When the relief valve of a vacuum booster opens, its 3.2 kg steel poppet rises toward a steel lid. This part ends that travel softly.

- It sits under the lid, round a fixed vertical rod of 13.8 mm.
- With the valve shut, the poppet's flat top lies 31 mm below the lid's inner face. The poppet must stop after rising 25 mm.
- The top is 80 mm across, with a 20 mm bush in its middle.
- The part must stay up against the lid when the poppet drops away. If it slid down, it would add to the poppet's weight and change the opening pressure.
- It lies in the pumped gas: air or nitrogen under vacuum, up to 100 °C.
- 300 a year.

The distances leave one thickness: 31 mm between lid and poppet, less 25 of travel, is 6 mm. A plain ring cut from 6 mm rubber sheet does the job and needs no mould.

Its bore is 13 mm on a rod of 13.8. The rubber is stretched by 0.8 mm and grips the rod, so the ring stays under the lid without glue or a clip.

The outside is 44 mm. The ring therefore reaches well past the 20 mm bush and lands on the poppet's steel top.

I chose FKM because it keeps its spring at 100 °C, where NBR is near its limit, and because it gives off little gas in a vacuum.

The model, in OpenSCAD:

```openscad
// Valve buffer.

$fn = 96;

INLET_H = 217;
DECK_H = 100;
SEAT_T = 4;
POPPET_H = 76;
LIFT = 25;
ROD_D = 14;
BUFFER_D = 44;
BUFFER_GRIP = 1;
LID_SPIGOT = 6;
BUFFER_T = INLET_H - LID_SPIGOT - DECK_H - SEAT_T - POPPET_H - LIFT;

module plain_ring(bore, d, length) {
    linear_extrude(length)
        difference() {
            circle(d = d);
            circle(d = bore);
        }
}

plain_ring(ROD_D - BUFFER_GRIP, BUFFER_D, BUFFER_T);
```
